Robot cables climb through the hollow input shaft of the base joint, and this part keeps them off the shaft, which spins at up to 2,810 rpm while the cables twist by up to 240° either way. With zero at the turret's floor and positive upward, the shaft has a 44 mm bore from −109 to 4.5, and the part stands on a ring whose top face lies at 5, is 74 mm across and has four M3 threads on a 65 mm circle. The harness is greased and braided and needs as much bore as the shaft leaves; 1,500 a year are wanted.

Every millimetre of wall comes out of the cable space. A tube 42 mm outside and 38 inside leaves 1 mm of running clearance in the 44 mm shaft and a 2 mm wall, stiff enough to stand from one end.

It reaches down to −113, 4 mm past the shaft's lower end, so the cables never touch a spinning edge. Both ends are chamfered by 0.9 mm, because the harness bends and twists there.

At the top, a 72 mm flange 2 mm thick takes the four M3 screws. Flange and tube are turned in one piece from thick-walled mild steel tube. A welded flange could pull the long, thin wall out of line and use up the clearance. The screw holes are drilled in a jig, and zinc plating protects it.

The part in CadQuery (millimetres):

```python
"""J1 sleeve."""

import cadquery as cq

CLEARANCE = 3.4  # M3
edge = 0.9

# A turned profile of (radius, z), chamfered at the ends
outside = [(21 - edge, -113), (21, -113 + edge), (21, 5), (36, 5), (36, 7 - edge), (36 - edge, 7)]
inside = [(19 + edge, 7), (19, 7 - edge), (19, -113 + edge), (19 + edge, -113)]

result = (
    cq.Workplane("XZ")
    .polyline(outside + inside)
    .close()
    .revolve(360, (0, 0), (0, 1))
    .faces(">Z")
    .workplane(origin=(0, 0, 7))
    .polarArray(65 / 2, 45, 360, 4)
    .hole(CLEARANCE)
)
```
